- Lets an operator trip a breaker with a quarter turn, then lock it with a padlock.
- Datum: the axis of a 12 mm shaft, which the handle is pinned to by a 4 mm pin at 45°.
- In service it lies level; tripped, it hangs straight down.
- Torque needed: up to 18 N m, with no more than 200 N of hand force.
- A position window begins 138 mm from the axis, in line with the level handle, and must stay visible.
- Padlock lug: a fixed plate with a 7 mm eye, 23 mm below the axis. Its near face is 8 mm to one side of the axis; its top edge is 14 mm below it.
- The breaker's underside is 50 mm below the axis. Its front edge is 8 mm behind the plane of the pin and the lug's eye, and the handle hangs down in front of it.
- Indoor use. 1,200 a year.

At 200 N, 18 N m needs at least 90 mm of lever. I take 120 mm, which brings the force down to 150 N. The rounded end reaches 127 mm and leaves the position window free. Hanging down, the handle clears the breaker's front edge by 1 mm and reaches 77 mm below the underside; the cubicle must leave that room free.

It is milled from 14 mm thick aluminium and painted black. The arm is 14 mm wide, so it hangs 1 mm off the padlock lug. The hub is 24 mm across, enough wall round the shaft for the pin, and ends 2 mm above the lug. An 8 mm fillet joins hub and arm.

The 7 mm padlock hole crosses the arm 23 mm out and lines up with the lug's eye when the handle is down. It is also the weakest section of the arm: 150 N × 97 mm on the remaining 7 × 14 mm gives about 64 MPa, far under the alloy's yield. Both faces have a 1 mm chamfer for the hand.

The part in build123d (millimetres):

```python
"""Trip handle, drawn level as in service: the shaft's axis is Y, the arm points to +X, and y = 0 is the middle of its thickness. Pushed down, it hangs beside the padlock lug."""

from build123d import *

HUB_D = 24
LOCK_D = 12
LOCK_PIN = 4
LOCK_PIN_TURN = 45
HANDLE_T = 14
HANDLE_L = 120
HANDLE_W = 14
PADLOCK_AT = 23
PADLOCK_D = 7
CUT = Mode.SUBTRACT


def circles(plane, places, d):
    with BuildSketch(plane) as sketch:
        with Locations(*places):
            Circle(d / 2)
    return sketch.sketch


ACROSS_LOCK = Rot(0, LOCK_PIN_TURN, 0)

with BuildPart() as handle:
    with BuildSketch(Plane.XZ) as face:
        Circle(HUB_D / 2)
        SlotCenterPoint((HANDLE_L / 2, 0), (HANDLE_L, 0), HANDLE_W)
        fillet(face.vertices().filter_by_position(Axis.X, 1, HUB_D), 8)
    extrude(amount=HANDLE_T / 2, both=True)
    chamfer(handle.edges().group_by(Axis.Y)[0] + handle.edges().group_by(Axis.Y)[-1], 1)
    extrude(circles(Plane.XZ, [(0, 0)], LOCK_D), HANDLE_T, both=True, mode=CUT)
    with Locations(ACROSS_LOCK):
        Hole(LOCK_PIN / 2)
    with Locations((PADLOCK_AT, 0)):
        Hole(PADLOCK_D / 2)

result = handle.part
```
